- The plate closes the top of a drone's centre frame and ties its four arm hinges together.
- Datum: plate centre, x aft, y right, in mm.
- Hinge blocks on the diagonals, 36 wide, ending at 172: M3 threads at 135 and 163 out, 15 either side.
- A locking claw slides up and down in each block. It is 16 wide and spans 152 to 181 along the diagonal.
- Four M3 posts at 62 on the axes; the same screws hold a hatch above.
- A circuit board, 98 across flats, must come out upward under the hatch. The pump's socket, soldered on it, overhangs its right edge and reaches y = 54.5.
- Antenna mast with a compass: M4 at (88, 0), 2 mm locating pin at (88, 7.8). Its lead needs a 10 mm hole at (86, -60), with a grommet for 2 mm sheet.
- Each hinge pushes inward with 520 N at full thrust.
- Outdoors, in spray mist; 200 needed yearly.

The compass speaks against magnetic steel, and the grommet wants 2 mm sheet, so I take 7075 aluminium, laser-cut and anodised.

The opening is 108 mm square with 20 mm corners. The 98 mm board itself has 5 mm to spare on each side, but its pump socket reaches 0.5 mm under the plate, so the board doesn't lift straight out. Raised clear of the plugs round it and moved 3 mm to the left, it passes with 2 mm to spare. 6 mm of metal remains between the opening and the post holes, where the hatch seals.

The stubs run out to 171 mm, because the outer screws sit at 163. Each claw gets a notch 18 mm wide, open at the stub's end and starting at 151, which leaves 1 mm round the claw. The notch leaves two strips 10.5 mm wide. Less their screw holes they have 28 mm², so even the whole 520 N makes only 18 MPa.

The pin's hole is 2.2 mm, close enough to hold the mast's heading.

The part in CadQuery (millimetres):

```python
"""Upper plate."""

import math
import cadquery as cq

CLEAR = {3: 3.4, 4: 4.5, 5: 5.5}
PLATE_T = 2
FRAME_HALF = 100
STUB_W = 39
PLATE_R = 5
DIAGONALS = (45, 135, 225, 315)  # rear right, front right, front left, rear left
BAY, BAY_R = 108, 20  # opening over the electronics
POST_AT = 62
HINGE_R = 171
FORK_SCREW_Y = 15
UPPER_SCREWS_X = (-36, -8)
UPPER_STUB_END = 0
KNOB_X = -11
POCKET = 16
POCKET_R = 3.5
MAST_HOLE = ((86, -60), 10)
MAST_X = 88
MAST_PIN = (2, 6)
MAST_PIN_AT = 7.8


def sin(angle):
    return math.sin(math.radians(angle))


def cos(angle):
    return math.cos(math.radians(angle))


def polar(radius, angle):
    return radius * cos(angle), radius * sin(angle)


def on_diagonal(angle, along, across):
    return along * cos(angle) - across * sin(angle), along * sin(angle) + across * cos(angle)


def fork_screws(xs):
    return [(x, side * FORK_SCREW_Y) for x in xs for side in (1, -1)]


def stub_screws(xs):
    return [on_diagonal(angle, HINGE_R + x, y) for angle in DIAGONALS for x, y in fork_screws(xs)]


POSTS = [polar(POST_AT, 90 * k) for k in range(4)]


def rounded_plate(length, width, radius):
    return cq.Workplane("XY").rect(length, width).extrude(PLATE_T).edges("|Z").fillet(radius)


def frame(stub_end):
    body = cq.Workplane("XY").rect(2 * FRAME_HALF, 2 * FRAME_HALF).extrude(PLATE_T)
    stubs = cq.Workplane("XY").rect(2 * (HINGE_R + stub_end), STUB_W).extrude(PLATE_T)
    for angle in DIAGONALS[:2]:
        body = body.union(stubs.rotate((0, 0, 0), (0, 0, 1), angle))
    return body.edges("|Z").fillet(PLATE_R)


plate = frame(UPPER_STUB_END).cut(rounded_plate(BAY, BAY, BAY_R))

# room for the claw
claw_room = rounded_plate(2 * POCKET + 2, POCKET + 2, POCKET_R + 1).translate(
    (HINGE_R + KNOB_X + POCKET / 2, 0, 0)
)
for angle in DIAGONALS:
    plate = plate.cut(claw_room.rotate((0, 0, 0), (0, 0, 1), angle))

plate = (
    plate.faces(">Z")
    .workplane(origin=(0, 0, PLATE_T))
    .pushPoints(stub_screws(UPPER_SCREWS_X) + POSTS)
    .hole(CLEAR[3])
    .pushPoints([(MAST_X, 0)])
    .hole(CLEAR[4])
    .pushPoints([(MAST_X, MAST_PIN_AT)])
    .hole(MAST_PIN[0] + 0.2)
    .pushPoints([MAST_HOLE[0]])
    .hole(MAST_HOLE[1])
)

result = plate
```
